Two hand knobs press this part down on the back edge of a wooden or metal printing frame, 20 to 38 mm thick, to hold it in its clamp. The clamp is a channel 270 mm long with 60 mm of free height under the knobs' thread nuts, and the knobs' M10 studs come down 79 mm to each side of its middle and 27 mm in front of its back wall, each with a lock nut near its tip, 16 mm across flats and 11.4 mm high, that is fitted by spanner from the front and lifts the part when the knob is backed off. A firm hand gives 4 N m / (0.2 x 0.010 m) = 2 kN a stud, one knob after the other, in a shop with ink and lint; six to a press make 1800 a year.

A bare stud would press 2000 / 78.5 = 25 MPa into the frame and dent wood. Spread evenly by a bar 260 mm long and 25 mm wide, both studs together would press only 4000 / 6500 = 0.6 MPa; the bar does not spread them that far, but it keeps the pressure under each stud to 1.3 MPa.

The bar is a 25 x 5 mm flat, welded along the back to a 25 x 15 x 2 mm angle. Both are S235, sawn and the angle drilled before welding, and the whole is zinc plated. The seam is welded from outside only, because the nuts' corners turn about 1 mm from the web inside. The bar makes a channel that lies on its side with the opening to the front. The studs pass through the upper leg and push on the lower one, and the lock nuts sit in the 13 mm between, where a spanner reaches them. Backing off a knob brings its nut up under the upper leg and lifts the bar.

At 20 mm high it leaves 2 mm to spare over a 38 mm frame. With both knobs tight, the whole bar carries 2000 x (79 - 65) / 880 = 32 MPa midway between the studs. With only the first one tight, the pressure falls from that end to nothing over 3 x (130 - 79) = 153 mm, and the stress at the stud's hole is greater: 8/27 x 2000 x 51 / 563 = 54 MPa. The 11 mm holes are loose on the studs, so the bar can tilt while one knob is ahead of the other.

The lower leg is thicker than the rest because a plain 2 mm channel is too weak there. At 25 x 2 mm the leg reaches its yield of 235 MPa when it spreads a stud's force over 8 x 235 x 16.7 / 2000 = 16 mm, and the web behind it helps only a little. That leaves up to 2000 / (16 x 25) = 5 MPa under each stud, which can dent pine, and a leg that stays bent. The 5 mm flat spreads each stud over 60 mm, at 1.3 MPa on the frame and 2000 x 60 / 8 / 104 = 144 MPa in the steel.

The 13 mm between the legs takes the 11.4 mm nut and up to 1.6 mm of stud below it. The clamp's designer is asked to set each nut 1 mm from its stud's tip, 3 mm nearer than over a 2 mm leg.

The model, in build123d:

```python
"""Pressure bar. An angle welded on a flat, open to the front (+z) for a spanner. The studs pass through its upper leg (+y) and press on the flat."""

from build123d import *

BAR_WALL = 2
BAR_FLAT = 5  # the lower leg, which spreads the studs' force
CLEAR = {8: 9, 10: 11, 12: 13.5}  # clearance holes
BAR = 20
BAR_W = 25
BAR_L = 260
KNOB_Y = 79
LEFT = Rot(-90, 0, 0)
SIDES = (-1, 1)

with BuildPart() as part:
    with BuildSketch(Plane.YZ):
        Rectangle(BAR, BAR_W, align=(Align.CENTER, Align.MIN))
        with Locations((BAR / 2 - BAR_WALL, BAR_WALL)):
            Rectangle(BAR - BAR_WALL - BAR_FLAT, BAR_W, align=(Align.MAX, Align.MIN), mode=Mode.SUBTRACT)
    extrude(amount=BAR_L / 2, both=True)
    with Locations(*[Pos(s * KNOB_Y, BAR / 2, BAR_W / 2) * LEFT for s in SIDES]):
        Hole(CLEAR[10] / 2, BAR_WALL)

result = part.part
```
